An oven box in a wood stove is made of an open trough and the piece you are to design, which closes the trough's top and rear. Hot flue gas surrounds the box and food stands inside, so every joint between the two must be gas-tight, and the inside must wipe clean.

The trough is 1.21 mm low-carbon steel: a floor and two upright sides, with 1.2 mm radius inside the bends. Datum: upper face of the floor, at the middle of the front edge. The sides are 367.6 mm apart inside and rise 158.8 mm; floor and sides run back 337.2 mm. The front end stays open and must end flush, for a frame. Nothing may stand above the trough's sides. Your part carries no load. Make it for 2,000 stoves a year.

Roof and rear come from one sheet with a single bend, which saves a 368 mm seam at the top rear edge, where gas sweeps past.

The sheet fits between the trough's sides with its upper face flush with their edges, so each seam is a plain line that can be reached for TIG welding. The rear drops to the floor's upper face and stands flush with the trough's end. Its two lower corners are rounded to 1.2 mm; square corners would foul the radius inside the trough's bends and hold the rear off the floor.

It is DC01 steel, 1.21 mm thick like the trough, so both edges melt alike, and low in carbon, which suits the enamel that lets the inside wipe clean. Laser and press brake make it without special tools. The inside bend radius is also 1.2 mm.

The model, in CadQuery:

```python
"""Oven roof. Roof and back, seam welded between the walls.
Drawn where it stands in the stove: the datum, on the trough's floor at the middle of its front edge,
is at x 0, y -205.2, z 730.21. Y runs to the rear and Z up."""

import cadquery as cq

HALF_D = 200
OVEN_OUT = 3
GASKET = 3
GASKET_SQUEEZE = 0.8
SEAL = GASKET - GASKET_SQUEEZE
THIN = 1.21
BEND_R = 1.2
OVEN_HALF = 185
OVEN_FOOT = 729
OVEN_HEAD = 889
OVEN_BACK = 132

OVEN_FACE = -HALF_D - OVEN_OUT - SEAL

half = OVEN_HALF - THIN
flat = BEND_R + THIN  # what a bend takes off an outside size of the sheet
foot = OVEN_FOOT + THIN

result = (
    cq.Workplane("YZ")
    .moveTo(OVEN_FACE, OVEN_HEAD)
    .lineTo(OVEN_BACK - flat, OVEN_HEAD)
    .tangentArcPoint((OVEN_BACK, OVEN_HEAD - flat), relative=False)
    .lineTo(OVEN_BACK, foot)
    .lineTo(OVEN_BACK - THIN, foot)
    .lineTo(OVEN_BACK - THIN, OVEN_HEAD - flat)
    .tangentArcPoint((OVEN_BACK - flat, OVEN_HEAD - THIN), relative=False)
    .lineTo(OVEN_FACE, OVEN_HEAD - THIN)
    .close()
    .extrude(half, both=True)
    .faces("<Z")
    .edges("|Y")
    .fillet(BEND_R)
)
```
